Job: protect a 4.5 mm motor lead that runs along the underside of a carpet robot. Datum: the robot's flat underside, 26 mm above the floor, with x right and y forward from the robot's centre.

The lead runs along x = -4. It arrives at y = 100 from ahead and leaves upward through a slot 10 x 28 mm centred on y = -115. Three bosses, 6 mm across with 2.4 mm pilot holes for 2.9 x 9.5 thread-forming screws (pan heads, 2.4 mm high), hang 8 mm below the underside at x = 4, y = -85, -5 and 75. A moulding stub, 4.4 mm across, hangs equally low at (4, -25), and its cut end may stand slightly proud.

Everything, screw heads included, must stay 10 mm off the floor. Carpet and door bars rub along it. Make 2,000 a year.

This is a shallow trough that carries no load but rubbing, so ABS moulded in a plain two-plate tool is enough. It is 26 mm wide, 235 mm long and 10 mm deep, which covers the slot at the rear and ends where the lead arrives. The 2 mm floor of the trough rests on the three bosses, so the screws clamp solid plastic and can't bow the strip. Their heads end about 13.6 mm above the carpet.

The sides lean 6 degrees and the lower edges are rounded 2 mm, so that a door bar slides off and the part leaves its mould easily. A notch about 7 mm wide in the front end lets the lead in. Opposite the stub the floor has a pocket 8 mm across and 0.7 mm deep. Without it, a proud stub would hold the strip off its bosses.

The model, in CadQuery:

```python
"""Centre strip. z = 0 is the floor under the robot's wheels; the robot's underside is at z = FLOOR_Z."""

import math
import cadquery as cq

CLEAR_D = 3.4
ROOT_R = 0.6
SHUT_OFF = 3.5  # the lean of edges at which the halves of a mould shut on each other
GATE_POCKET = (8, 0.7)  # diameter and depth: room for the vestige of a neighbour's sprue
FLOOR_Z = 26
SPRUE_AT = (4, -25)
BRUSH_LEAD_D = 4.5
STRIP_HALF = 13
STRIP_Y = (-135, 100)
STRIP_H = 10
STRIP_SCREW_X = 4
STRIP_SCREW_Y = (-85, -5, 75)


def tan(degrees):
    return math.tan(math.radians(degrees))


def looking_down(x, y, z):
    """A workplane at (x, y, z) that extrudes downward."""
    return cq.Workplane(cq.Plane(origin=(x, y, z), xDir=(1, 0, 0), normal=(0, 0, -1)))


def gate_pocket(x, y, z):
    """A shallow pocket in a face that looks up."""
    d, depth = GATE_POCKET
    height = depth + 1
    return cq.Workplane(
        obj=cq.Solid.makeCone(d / 2, d / 2 + height * tan(20), height, cq.Vector(x, y, z - depth))
    )


def strip_form(inset):
    width = 2 * (STRIP_HALF - inset)
    length = STRIP_Y[1] - STRIP_Y[0] - 2 * inset
    profile = cq.Sketch().rect(width, length).vertices().fillet(5 - inset)
    return (
        looking_down(0, sum(STRIP_Y) / 2, FLOOR_Z + inset)
        .placeSketch(profile)
        .extrude(STRIP_H, taper=6)
    )


def strip_notch():
    return (
        looking_down(-STRIP_SCREW_X, STRIP_Y[1] + 15, FLOOR_Z + 2)
        .rect(BRUSH_LEAD_D + 3, 40)
        .extrude(8.5, taper=SHUT_OFF)
    )


hollow = strip_form(2).faces("<Z").edges().fillet(ROOT_R)

screw_holes = (
    cq.Workplane("XY", origin=(0, 0, FLOOR_Z - STRIP_H - 1))
    .pushPoints([(STRIP_SCREW_X, y) for y in STRIP_SCREW_Y])
    .circle(CLEAR_D / 2)
    .extrude(STRIP_H + 1)
)

strip = (
    strip_form(0)
    .faces("<Z").edges().fillet(2)
    .cut(hollow)
    .cut(strip_notch())
    .cut(gate_pocket(*SPRUE_AT, FLOOR_Z - STRIP_H + 2))
    .cut(screw_holes)
)

result = strip
```
